Springs push this plate against a friction disc to hold a motor; a magnet pulls it back 0.1 mm to free it. It slides but must not turn.

Everything is centred on the shaft, which is 11.9 mm thick here. The magnet's inner pole runs from 14 to 28 mm diameter, its coil to 39.5 mm, its outer pole to 52.9 mm. Six springs, 4.2 mm across, push with 185 N in all on a 46.5 mm circle, at 0°, 60° and so on. On the same circle, three fixed 5 mm posts at 30°, 150° and 270° can take the torque, and two 1.5 mm coil wires pass at 90°. The disc's lining runs from 33.5 to 40.5 mm.

The case bore is 53 mm. Thickness may be up to 4 mm. The posts are cut to suit, but a thicker plate moves the brake's fixed plate toward the motor's earth terminal, and they touch at 4.4 mm. This plate takes half of a 2.7 N·m slip torque. Yearly need: 3,000.

The plate has to carry flux and friction, so it is soft S235, laser cut, ground on both faces and nickel plated. Flat faces matter with a stroke of 0.1 mm.

Thickness comes from the magnet. All the flux crosses the plate at the inner pole's 28 mm edge, where 3.8 mm gives π × 28 × 3.8 = 334 mm². Overcoming 185 N takes about 0.35 mWb, or 1.05 T there, below saturation.

The 16 mm bore clears the shaft by 2 mm and covers most of the inner pole. The outside is 52.6 mm, so the plate slides freely in its case.

Four open notches, 5.3 mm wide, reach in from the rim. Three slide on the posts with 0.15 mm a side; each post takes 1.35/(3 × 0.023) = 20 N. The fourth lets the coil's wires pass. The springs bear on plain steel between the notches.

The model, in FreeCAD:

```python
"""Brake armature."""

import FreeCAD as App
import Part
from FreeCAD import Vector

BRAKE_PCD = 46.5
BRAKE_ANGLES = (30, 150, 270)
BRAKE_PLATE_D = 52.6
ARMATURE_BORE = 16
ARMATURE_T = 3.8
LEAD_SLOT_ANGLE = 90
SLEEVE_NOTCH = 5.3

Z = Vector(0, 0, 1)


def armature_notches():
    """Three slide on the spacers, which take the torque; the coil's leads pass the fourth."""
    return sorted([*BRAKE_ANGLES, LEAD_SLOT_ANGLE])


def notch(angle):
    """A round-bottomed notch, open at the plate's rim."""
    r = SLEEVE_NOTCH / 2
    inner = BRAKE_PCD / 2
    outer = inner + SLEEVE_NOTCH
    a, b = Vector(inner, r, 0), Vector(inner, -r, 0)
    c, d = Vector(outer, -r, 0), Vector(outer, r, 0)
    wire = Part.Wire([
        Part.Arc(a, Vector(inner - r, 0, 0), b).toShape(),
        Part.LineSegment(b, c).toShape(),
        Part.LineSegment(c, d).toShape(),
        Part.LineSegment(d, a).toShape(),
    ])
    solid = Part.Face(wire).extrude(Vector(0, 0, ARMATURE_T))
    solid.rotate(Vector(0, 0, 0), Z, angle)
    return solid


armature = Part.makeCylinder(BRAKE_PLATE_D / 2, ARMATURE_T)
# the rim's seam falls in the lead slot
armature.rotate(Vector(0, 0, 0), Z, LEAD_SLOT_ANGLE)
armature = armature.cut(Part.makeCylinder(ARMATURE_BORE / 2, ARMATURE_T))
for angle in armature_notches():
    armature = armature.cut(notch(angle))

result = armature
Part.show(result)
```
